A brittle ring magnet sits on a gripper's moving piston and must neither rattle nor crack. This part fills the space behind it and keeps it pressed forward.
- Seat: a flat shoulder, taken as datum, out to 28 mm diameter, round a hub of 17.8 mm.
- Magnet: 28 mm outside, 18 mm bore, 2.5 mm thick. Its rear face lies 0.8 mm from the datum once the stack is closed.
- The magnet's thickness varies a little from piece to piece, and the pressure on it must stay gentle.
- The stack is screwed together by hand and stops about 120 times a minute.
- Compressed air and seal grease around it, 5 to 60 °C.
- 3,000 a year, at very low cost.

Only something elastic can take up the magnet's tolerance and still press on it, so this is a plain ring of NBR, which stands grease. Standard 1 mm sheet fits the 0.8 mm gap with 20% of squeeze. Ordinary sheet can be 0.2 mm thin, though, which would leave no squeeze and a loose magnet. It must therefore be ordered to 1 ±0.1 mm: the thinnest then still has 0.1 mm of squeeze to spend on a thin magnet.

Rubber keeps its volume, so it needs somewhere to go. The ring is 24 mm outside and 18 mm inside. Squeezed to 0.8 mm and filled in to the hub, it spreads to about 25 mm, well inside the 28 mm shoulder. A ring as wide as the magnet would bulge past the rim.

The 18 mm bore drops over the hub with 0.2 mm to spare, so it needs no other location. A flat ring has no feature worth a mould; a steel-rule die cuts it from sheet in one stroke. Both faces are alike, so it cannot be fitted the wrong way up.

The part in FreeCAD (millimetres):

```python
"""Magnet washer."""

import FreeCAD as App
import Part
from FreeCAD import Vector

MAGNET_BORE = 18
WASHER_D = 24
WASHER_T = 1

washer = Part.makeCylinder(WASHER_D / 2, WASHER_T)
bore = Part.makeCylinder(MAGNET_BORE / 2, WASHER_T + 2, Vector(0, 0, -1))
washer = washer.cut(bore)

result = washer
Part.show(result)
```
